Eight of these hold a guide strip on an upright steel tank of 800 mm radius, bare or with 0.2 mm of primer; 2,400 are needed a year. The strip is 40 mm wide and 1.5 mm thick, its back lies 38.5 mm off the wall, and M4 screws come through it at ±10.5 mm along and ±8.7 mm across. A magnet rotor, 26 mm across, 28 mm long and magnetised across, turns in the foot on an upright axis 16 mm off the wall. Above it sits a 25.9 mm switch disc, 8.2 mm deep, with a slot 5.6 mm below its top for an M3 keeper. Guide rollers pass 16.5 mm above and below the strip's middle, down to 8 mm behind its face, and their nuts pass at 19.9 mm. Should the welding tractor slip, the two nearest feet take about 60 N each down the wall.

The foot has to turn its pull on and off with the rotor, so it is a magnetic circuit first. Mild steel carries the flux well and mills easily.

Slots in front of and behind the 26.1 mm bore split the block into two poles, joined only by 1 mm webs. These saturate, so most of the flux must go through the wall. Bevels of 5 mm narrow each pole face to about 10 mm, which concentrates the flux. I estimate 340 to 420 N through 0.2 mm of paint, to be tested; at a friction of 0.2 that holds at least 68 N against 60.

The block is 40 × 38 mm. Its front 8 mm is stepped down to a 31 mm neck, which leaves the rollers 1 mm. The front is curved to the strip, and four M4 threads, 8 mm deep, end short of the bore. The keeper's M3 hole enters from one side.

CAD program (CadQuery, mm):

```python
"""Rail foot. Two steel poles round the bore of a turning magnet; the thin webs between them saturate.

The origin is the middle of the strip's face, 40 off the wall; X runs along the strip, Y up and Z out of the wall.
"""

import math
import cadquery as cq

TANK_R = 800
RAIL_R = 840
RAIL_T = 1.5
SLOT_ROW = 8.7
FOOT_L = 40
FOOT_H = 38
FOOT_SCREW_X = 10.5
FOOT_BACK, FOOT_AXIS, FOOT_NECK, FOOT_STEP = TANK_R - RAIL_R, -24, 31, -9.5
FOOT_BORE = 26.1
FOOT_WEB = 1
FOOT_POLE = 10
SWITCH_DISC = 8.2
SWITCH_STEP = 1
SWITCH_SLOT = 3.2
KEEPER_AT = SWITCH_DISC - SWITCH_STEP - SWITCH_SLOT / 2
PITCH = {3: 0.5, 4: 0.7, 5: 0.8, 6: 1, 8: 1.25}


def tapped(size, depth):
    """A blind tapped hole, drilled three pitches deeper than its thread."""
    core, floor = (size - PITCH[size]) / 2, depth + 3 * PITCH[size]
    return (
        cq.Workplane("XZ")
        .polyline([(0, 0), (size / 2, 0), (size / 2, -depth), (core, -depth), (core, -floor), (0, -floor - 0.6 * core)])
        .close()
        .revolve(360, (0, 0, 0), (0, 1, 0))
        .val()
    )


def slot(width, z0, z1):
    """A slot along Y between two heights, with rounded corners."""
    return (
        cq.Workplane("XY", origin=(0, 0, z0))
        .box(width, 2 * FOOT_H, z1 - z0, centered=(True, True, False))
        .edges("|Y")
        .fillet(3.4)
    )


notch, web = 5, FOOT_BORE / 2 + FOOT_WEB
bevel = FOOT_L / 2 - notch - FOOT_POLE
shoulder = math.sqrt((RAIL_R - RAIL_T) ** 2 - (FOOT_L / 2) ** 2) - RAIL_R

foot = (
    cq.Workplane("XZ")
    .moveTo(-FOOT_L / 2 + bevel, FOOT_BACK)
    .lineTo(FOOT_L / 2 - bevel, FOOT_BACK)
    .lineTo(FOOT_L / 2, FOOT_BACK + bevel)
    .lineTo(FOOT_L / 2, shoulder)
    .threePointArc((0, -RAIL_T), (-FOOT_L / 2, shoulder))
    .lineTo(-FOOT_L / 2, FOOT_BACK + bevel)
    .close()
    .extrude(FOOT_H / 2, both=True)
    .cut(slot(7, FOOT_AXIS + web, 10))
    .cut(slot(2 * notch, FOOT_BACK - 10, FOOT_AXIS - web))
)

# room for the rollers' flanges
flange_y = (FOOT_NECK / 2 + FOOT_H) / 2
foot = foot.cut(
    cq.Workplane("XY", origin=(0, 0, FOOT_STEP))
    .pushPoints([(0, flange_y), (0, -flange_y)])
    .rect(2 * FOOT_L, FOOT_H - FOOT_NECK / 2)
    .extrude(-FOOT_STEP)
)

# the magnet's bore, with a lead at its upper mouth
foot = foot.cut(
    cq.Workplane("XZ", origin=(0, FOOT_H / 2, FOOT_AXIS)).circle(FOOT_BORE / 2).extrude(FOOT_H)
)
foot = foot.faces(">Y").edges(cq.selectors.RadiusNthSelector(-1)).chamfer(0.5)

screw = tapped(4, 8)
foot = foot.cut(
    cq.Workplane("XY", origin=(0, 0, -RAIL_T))
    .rarray(2 * FOOT_SCREW_X, 2 * SLOT_ROW, 2, 2)
    .eachpoint(lambda loc: screw.moved(loc), True)
)

foot = foot.cut(
    cq.Workplane("YZ", origin=(FOOT_L / 2, FOOT_H / 2 - KEEPER_AT, FOOT_AXIS))
    .circle(3 / 2)
    .extrude(-(FOOT_L / 2 - 5))
)

result = foot
```
